End bay of a drone's port front wing, which slides off with the tilt drive inside. Datum: the main spar's axis; x aft, s inboard from the rotor pod.

- Skins: 0.9 thick, chord 275, depth 37, leading edge x −127, with a web between them whose front face is at x 70. They end at s 246.3 and creep 3 outboard in the sun, at 70 °C.
- Spars: 25 at x 0, ending at s 146; 10 at x −80, ending at s 74.
- Drive: 43 gearwheel on the axis, s 45 to 52. Its plate is 8 thick, and 30.8 high from x −10 to 9; its inboard face is at s 72, with 2.9 screws at x −93 and 28. A clamp screw at x −19.5, s 197 is turned from above.
- End cover: 1.5 thick, outer face s 42, 2.9 screws at x −106, 40 and 62.
- Flap servo: 30 × 10 × 35, output at x 85, facing inboard. Its top and its ears, 42 over all, lie at s 239.5, with 2.2 screws 36.4 apart.
- Rotor blades circle the axis at radius 146, out to s 222.

Loads: 50 N of lift, 6.2 N m from the drive. 60 a year.

Pockets, bosses and a thin curved skin in one piece, 60 times a year: that is sintered PA12, with a 1 mm wall.

The bay runs from s 42 to 242. Its trailing edge is cut off at x 128, inside the blades' circle. The wing is 37 mm deep and the gearwheel 43 mm, so a round boss of 47 mm stands out about the axis and fades into the skin. The drive's plate sets the length of its straight part, 18 mm. With 14 mm the boss would fade too soon: at s 72 the upper corner of the plate, at x 9, would touch the inside of the skin. The 18 mm give the plate 0.4 mm of room there; it is tightest just aft of the corner, at x 10, where the boss runs into the skin.

At the inboard end a tongue 10 mm long slides under the wing skins. The 4.3 mm seam there takes their 3 mm of creep and the tip's own growth. Bores of 25.3 and 10.3 mm slide on the spars.

Bosses of 7 mm, each on a thin web from skin to skin, take the screws and lead the drive's torque into the shell. Two inner hoops stiffen it. The flap servo has its own pocket in the inboard wall, and a 4 mm hole on top lets the key reach the clamp screw.

The model, in build123d:

```python
"""Front left tip. It is drawn as the right one, with y outboard, so that s = -y; the mirror at the end makes it the left one, with y = s. z points up."""

import math
from functools import cache
from build123d import *

LEFT = -1
BOND = 0.1  # the tongue's play under the skins is 1.5 times this
TAPPING_PILOT = 2.3
LEADING_X, CREST_X, CAMBER = -127, -12, 7
CHORD, DEPTH = 275, 37
ROOT_Y, TIP_Y, END_Y = -885, -242, -42
SECTIONS = {"front": [(ROOT_Y, CHORD, DEPTH), (TIP_Y, CHORD, DEPTH), (END_Y, CHORD, DEPTH)],
            "rear": [(ROOT_Y, 440, 57), (TIP_Y, 330, 41), (END_Y, CHORD, DEPTH)]}  # y, chord, depth
HINGE_X = {"front": 85, "rear": 112}
TRAILING = {"front": (148, 148), "rear": (305, 203)}  # x of the trailing edge at the root and at TIP_Y
TIP_TRAILING_X = 128
BOSS_D, BOSS_L, BOSS_FADE = 47, 18, 30  # the straight part is long enough to clear the upper corner of the drive's plate
SKIN = 0.9
PRINT_WALL = 1
SHROUD = 3
THIN_RIB = 1.2
TONGUE = 10
TONGUE_T = 2.2
END_RIB = 2
SLIDE = 0.3
WEB_X = {"front": 70, "rear": 84}
SPAR_D = 25
FRONT_SPAR_X = -80
FRONT_SPAR_D = 10
BUSH = (8, 6, 12, 1)
FLAP_SERVO = {"front": (30, 10, 35, 6, 42, 36.4), "rear": (35.5, 15, 33, 7.5, 48, 42)}  # length, width, height, axis from the end, over the ears, between the holes
FLAP_SERVO_SUNK = 2.5
BUSH_HOLE = 12
TIP_RIB, TIP_RIB_END, TIP_SCREW_X = 1.5, 70, (-106, 40, 62)
TIP_HOOP_Y, TIP_HOOP = (-175, -110), 4.5  # stiffeners inside the tips
BARREL_Z = (-201, -54)
CLAMP_D = 31
CLAMP_W = 8
CLAMP_SCREW_X = -19.5
KEY_HOLE = 4
CLAMP_Z = BARREL_Z[0] + CLAMP_W / 2
PLATE_Z = (-72, -64)
PLATE_SCREW_X = (-93, 28)
LOW = (Align.CENTER, Align.CENTER, Align.MIN)
HIGH = (Align.CENTER, Align.CENTER, Align.MAX)


def along(table, x, column=1):
    """Straight interpolation in a table of rows that start with their place."""
    a, b = next(((a, b) for a, b in zip(table, table[1:]) if x <= b[0]), table[-2:])
    return a[column] + (b[column] - a[column]) * (x - a[0]) / (b[0] - a[0])


def rod(d, x, y0, y1, z=0):
    """A round bar along y."""
    return Solid.make_cylinder(d / 2, y1 - y0, Plane((x, y0, z), z_dir=(0, 1, 0)))


def block(x0, x1, y0, y1, z0, z1):
    return Solid.make_box(x1 - x0, y1 - y0, z1 - z0, Plane((x0, y0, z0)))


def turned(profile):
    """A solid of revolution about z from its (radius, z) outline."""
    with BuildPart() as body:
        with BuildSketch(Plane.XZ):
            Polygon(*profile, align=None)
        revolve(axis=Axis.Z)
    return body.part


def mean_line(x):
    return -CAMBER * ((x - CREST_X) / (CREST_X - LEADING_X if x < CREST_X else LEADING_X + CHORD - CREST_X)) ** 2


def naca(f):
    """Half the depth of a four-digit NACA section of depth 1, at the share f of its chord."""
    return 5 * (0.2969 * math.sqrt(f) - 0.126 * f - 0.3516 * f ** 2 + 0.2843 * f ** 3 - 0.1015 * f ** 4)


def surface_z(wing, x, y, face):
    """face: 1 upper, -1 lower."""
    return mean_line(x) + face * along([(at, depth * naca((x - LEADING_X) / chord)) for at, chord, depth in SECTIONS[wing]], y)


def surface_line(wing, y, face, end, inset=0):
    """The upper or lower line of the section at y, from the leading edge to x = end."""
    points = [Vector(LEADING_X + inset, y, -CAMBER)]
    for k in range(1, 15):
        x = LEADING_X + (end - LEADING_X) * (k / 14) ** 2
        z, slope = surface_z(wing, x, y, face), (surface_z(wing, x + 0.01, y, face) - surface_z(wing, x - 0.01, y, face)) / 0.02
        size = math.hypot(1, slope)
        points.append(Vector(x + face * inset * slope / size, y, z - face * inset / size) if k < 14 else Vector(x, y, z - face * inset * size))
    ways = [Vector(0, 0, points[1].Z - points[0].Z), (points[-1] * 3 - points[-2] * 4 + points[-3]) / 2]
    return Edge.make_spline(points, ways, parameters=list(range(15)), scale=False)


def aerofoil(wing, y, end, inset=0, tail=None):
    """The section at y, cut square at x = end, or run on straight to tail = (x, z, thickness)."""
    upper, lower = (surface_line(wing, y, face, end, inset) for face in (1, -1))
    back = [upper @ 1, *(Vector(tail[0], y, tail[1] + face * tail[2] / 2) for face in (1, -1) if tail), lower @ 1]
    return Wire([upper, *(Edge.make_line(a, b) for a, b in zip(back, back[1:])), lower])


def wing_body(wing, y0, y1, end, inset=0):
    return Solid.make_loft([aerofoil(wing, y, end, inset) for y in (y0, y1)], ruled=True)


def skin_end(wing):
    return HINGE_X[wing] - SHROUD


def hinge_z(wing):
    return mean_line(HINGE_X[wing])


def trailing_z(wing):
    return -CAMBER if wing == "front" else hinge_z(wing)


def tongue(wing, y0, y1):
    """The lip that is pushed in under the skins' end."""
    inset = SKIN + 1.5 * BOND
    return wing_body(wing, y0, y1, WEB_X[wing] - 0.3, inset) - wing_body(wing, y0 - 1, y1 + 1, WEB_X[wing] + 1, inset + TONGUE_T)


def spar_bores(y0, y1, play):
    return [rod(SPAR_D + play, 0, y0, y1), rod(FRONT_SPAR_D + play, FRONT_SPAR_X, y0, y1)]


def hinge_frame(wing, y, outboard):
    """On the hinge line at y, x along the control surface, z pointing outboard or inboard."""
    droop = math.degrees(math.atan2(hinge_z(wing) - trailing_z(wing), TRAILING[wing][0] - HINGE_X[wing]))
    return Pos(HINGE_X[wing], y, hinge_z(wing)) * Rot(0, droop, 0) * Rot(-90 * outboard, 0, 0)


def servo_pocket(wing):
    """The room for a control-surface servo under a wall whose face is z = 0, with its pilot holes."""
    length, width, height, axis, ears, holes = FLAP_SERVO[wing]
    with BuildPart() as pocket:
        with Locations((axis - length / 2, 0)):
            Box(length + 0.6, width + 0.6, 2 * (height + 12))
            with Locations((0, 0, -FLAP_SERVO_SUNK - 2)):
                Box(ears + 0.6, width - 1.4, 2 * TONGUE, align=LOW)
            with GridLocations(holes, 0, 2, 1):
                Cylinder(0.85, 12, align=HIGH)
    return pocket.part


def tip_boss(inset):
    r = BOSS_D / 2 - inset
    return Rot(-90, 0, 0) * turned([(0, END_Y + inset), (r, END_Y + inset), (r, END_Y - BOSS_L), (r - 10, END_Y - BOSS_L - BOSS_FADE), (0, END_Y - BOSS_L - BOSS_FADE)])


def tip_bosses():
    """The faces that the end cover and the drive's plate are screwed on."""
    return [(x, END_Y - TIP_RIB, mean_line(x)) for x in TIP_SCREW_X] + [(x, PLATE_Z[0], 0) for x in PLATE_SCREW_X]


@cache
def wing_tip(wing):
    """The outer bay of a wing, with the round boss over the tilt gear and the outer end of the hinge. It slides off the spars with its drive."""
    tail = (TIP_TRAILING_X, mean_line(TIP_TRAILING_X), 4)
    with BuildPart() as tip:
        loft([Face(aerofoil(wing, y, skin_end(wing), 0, tail)) for y in (TIP_Y, END_Y)], ruled=True)
        add(tip_boss(0))
        add(Solid.make_loft([aerofoil(wing, y, skin_end(wing), PRINT_WALL, (TIP_TRAILING_X - 4, tail[1], 3.4)) for y in (TIP_Y + END_RIB, END_Y - TIP_RIB)], ruled=True), mode=Mode.SUBTRACT)
        extrude(Face(aerofoil(wing, END_Y, TIP_RIB_END, PRINT_WALL + 0.1)), amount=TIP_RIB + 1, dir=(0, -1, 0), mode=Mode.SUBTRACT)
        add(tip_boss(PRINT_WALL + 0.1), mode=Mode.SUBTRACT)
        for y in TIP_HOOP_Y:
            hoop = wing_body(wing, y, y + THIN_RIB, skin_end(wing) - 2, PRINT_WALL / 2)
            add(hoop.cut(wing_body(wing, y - 1, y + 3, skin_end(wing), TIP_HOOP), rod(CLAMP_D + 0.6, 0, y - 1, y + 3)))
        for x, y, z in tip_bosses():
            add([rod(7, x, y - 12, y, z), block(x - 0.75, x + 0.75, y - 12, y, *(surface_z(wing, x, y, face) - face * 0.5 for face in (-1, 1)))])
        add([tongue(wing, TIP_Y - TONGUE, TIP_Y + 1), rod(SPAR_D + 3, 0, TIP_Y - TONGUE, TIP_Y + 20), rod(FRONT_SPAR_D + 3, FRONT_SPAR_X, TIP_Y - TONGUE, TIP_Y + 20)])
        if wing == "front":
            add(hinge_frame(wing, TIP_Y, -1) * block(-33, 14, -6.2, 6.2, -14, -1))
            add(hinge_frame(wing, TIP_Y, -1) * servo_pocket(wing), mode=Mode.SUBTRACT)
        else:
            add(rod(BUSH[0] + 4, HINGE_X[wing], TIP_Y + 1, TIP_Y + BUSH_HOLE + 2, hinge_z(wing)))
            add(rod(BUSH[0], HINGE_X[wing], TIP_Y - 1, TIP_Y + BUSH_HOLE, hinge_z(wing)), mode=Mode.SUBTRACT)
        with Locations((CLAMP_SCREW_X, CLAMP_Z, 0)):
            Cylinder(KEY_HOLE / 2, DEPTH, align=LOW, mode=Mode.SUBTRACT)  # in the top, for the clamp's key; taped over
        add([*spar_bores(TIP_Y - 20, TIP_Y + 30, SLIDE), rod(20, -44, TIP_Y - 20, TIP_Y + 30), *[rod(TAPPING_PILOT, x, y - 13, y + 1, z) for x, y, z in tip_bosses()]], mode=Mode.SUBTRACT)
    return tip.part


side = LEFT
part = wing_tip("front")
side = side

with BuildPart() as piece:
    add(part)
    if side == LEFT:
        mirror(about=Plane.XZ, mode=Mode.REPLACE)

result = piece.part
```
